- Job: gives a valve handle fixed positions every 15 degrees, from 90 one way to 90 the other, with end stops just beyond, and passes the handle's torque to the body.
- Datum: stem axis; z = 0 on the body's top flat.
- Body: 22 mm thick under the flat, which is 19.8 long. Stem 13.9 diameter.
- Handle: its hub, 41.5 across with a 3 mm wall, starts at z = 7.5. Inside turn a 22 mm steel core and a fork 17 wide that points along the arm, both from z = 7.5. Ribs start at z = 12.
- Lock tooth on the handle: tip 2 wide at radius 17.4, flanks 7.5 degrees a side, z = 2.5 to 7. Released, it lies beyond radius 21. The trigger's nose, which carries it, is 7 wide and stays beyond radius 21 beside the plate.
- Load: 27 N m on one tooth.
- Hosed down daily; no grease.
- 5,000 a year.

Notches, stops and lugs in one small hard piece suit investment casting. Only the pad, the gap between the lugs and the reamed 14 mm centre need cutting.

The round of the plate is 40.5 mm across and 5 mm thick, on a 2 mm pad, which leaves 0.5 mm under the hub. Thirteen notches match the tooth's flanks, and their roots at 16.9 mm stay 0.5 mm clear, so the tooth wedges without play. With 7.5 degree flanks at 15 degree pitch, the metal between notches is parallel, 2.56 mm wide.

At mid-tooth, 27 N m is 1.44 kN; 1.9 mm from the root it gives about 500 MPa. Aged 17-4PH allows 580.

Two lugs, 19 mm wide and 22.15 apart, reach 7 mm down the body's sides. The 0.15 mm of play lets the plate turn 0.45 degrees either way, 0.9 in all.

A curved stop 3.5 mm high stands behind the stem. Its ends meet the fork's sides half a degree past the last notches, so the tooth can always enter. Two ears at the rim span 50 mm.

The part in CadQuery (millimetres):

```python
"""Notched plate."""

import math
import cadquery as cq

FLANGE_T = 11
STEM_D = 14
PLATE_D, PLATE_T = 40.5, 5
PAD_H, LUG_PLAY = 2, 0.15
LUG_W, LUG_NOSE_W, LUG_H, LUG_TOP, LUG_FOOT = 19, 10, 9, 19.5, 16
EAR_R, EAR_W, EAR_Y = 25, 5.5, -4.2  # the trigger's nose would meet the ears a degree past the stops
STOP_R, STOP_H = 17, 3.5  # the stop that the handle's fork meets, inside the hub
NOTCH_STEP, NOTCH_ROOT, NOTCH_FLANK = 15, 16.9, 7.5
TOOTH_TIP, TOOTH_W = 17.4, 2  # the tooth wedges on its flanks, clear of the root
SWING, OVERTRAVEL, CAST_FILLET = 90, 0.5, 0.6  # the stops lie just past the end notches
INSERT_D = 22
FORK_W = 17
TURN = SWING + OVERTRAVEL


def tan(degrees):
    return math.tan(math.radians(degrees))


def wedge(start, reach):
    """Outline of a notch, or of the tooth that enters it, along Y; both have the same flanks."""
    side = [(TOOTH_W / 2 + (y - TOOTH_TIP) * tan(NOTCH_FLANK), y) for y in (start, start + reach)]
    points = side + [(-x, y) for x, y in side[::-1]]
    return cq.Sketch().polygon(points + points[:1]).vertices("<Y").fillet(CAST_FILLET)


def plate_casting(gap, pad):
    """Underside of the round on z = 0, 2 mm above the body's top flat; pad and lugs below it, notches toward +Y."""
    ears = (
        cq.Workplane()
        .box(2 * EAR_R, EAR_W, PLATE_T, centered=(True, False, False))
        .translate((0, EAR_Y - EAR_W, 0))
    )
    plate = (
        cq.Workplane()
        .circle(PLATE_D / 2)
        .extrude(PLATE_T)
        .union(ears)
        .edges("|Z")
        .filter(lambda e: abs(e.Center().x) > PLATE_D / 2 or e.Center().y < -EAR_W)
        .fillet(1)
        .edges("<Z or >Z")
        .fillet(CAST_FILLET)
    )

    notch = wedge(NOTCH_ROOT, 4)
    turns = [cq.Location((0, 0, 0), (0, 0, 1), a) for a in range(-SWING, SWING + 1, NOTCH_STEP)]
    plate = plate.cut(cq.Workplane().placeSketch(*[notch.moved(turn) for turn in turns]).extrude(PLATE_T))

    # its two ends lie flat against the sides of the handle's fork
    stop = (
        cq.Workplane(origin=(0, 0, PLATE_T))
        .circle(STOP_R)
        .circle(INSERT_D / 2 + 1)
        .extrude(STOP_H)
    )
    fork = (
        cq.Workplane()
        .box(FORK_W, 2 * PLATE_D, STOP_H, centered=(True, False, False))
        .translate((0, -FORK_W / 2, PLATE_T))
    )
    for angle in (-TURN, TURN):
        stop = stop.cut(fork.rotate((0, 0, 0), (0, 0, 1), angle))
    stop = stop.solids("<Y").edges("|Z").fillet(CAST_FILLET)
    plate = plate.union(stop)

    # the foot of the stop is the only inner wire on the flat faces
    seat = plate.faces("|Z").filter(lambda f: len(f.innerWires()) > 0).val()
    plate = plate.newObject(seat.innerWires()[0].Edges()).fillet(CAST_FILLET)

    # lugs astride the flanges
    side = [(LUG_NOSE_W / 2, -LUG_TOP), (LUG_W / 2, -FLANGE_T - 1), (LUG_W / 2, FLANGE_T + 1), (LUG_NOSE_W / 2, LUG_TOP)]
    profile = (
        cq.Workplane("YZ")
        .polyline([(-LUG_TOP, 0), (-LUG_FOOT, -LUG_H), (-gap / 2, -LUG_H), (-gap / 2, -pad), (gap / 2, -pad),
                   (gap / 2, -LUG_H), (LUG_FOOT, -LUG_H), (LUG_FOOT, 0)])
        .close()
        .extrude(LUG_W, both=True)
    )
    lugs = (
        cq.Workplane()
        .polyline(side + [(-x, -y) for x, y in side])
        .close()
        .extrude(-LUG_H)
        .intersect(profile)
    )
    return plate.union(lugs)


result = (
    plate_casting(2 * FLANGE_T + LUG_PLAY, PAD_H)
    .faces(">Z")
    .workplane(origin=(0, 0, 0))
    .hole(STEM_D)
)
```
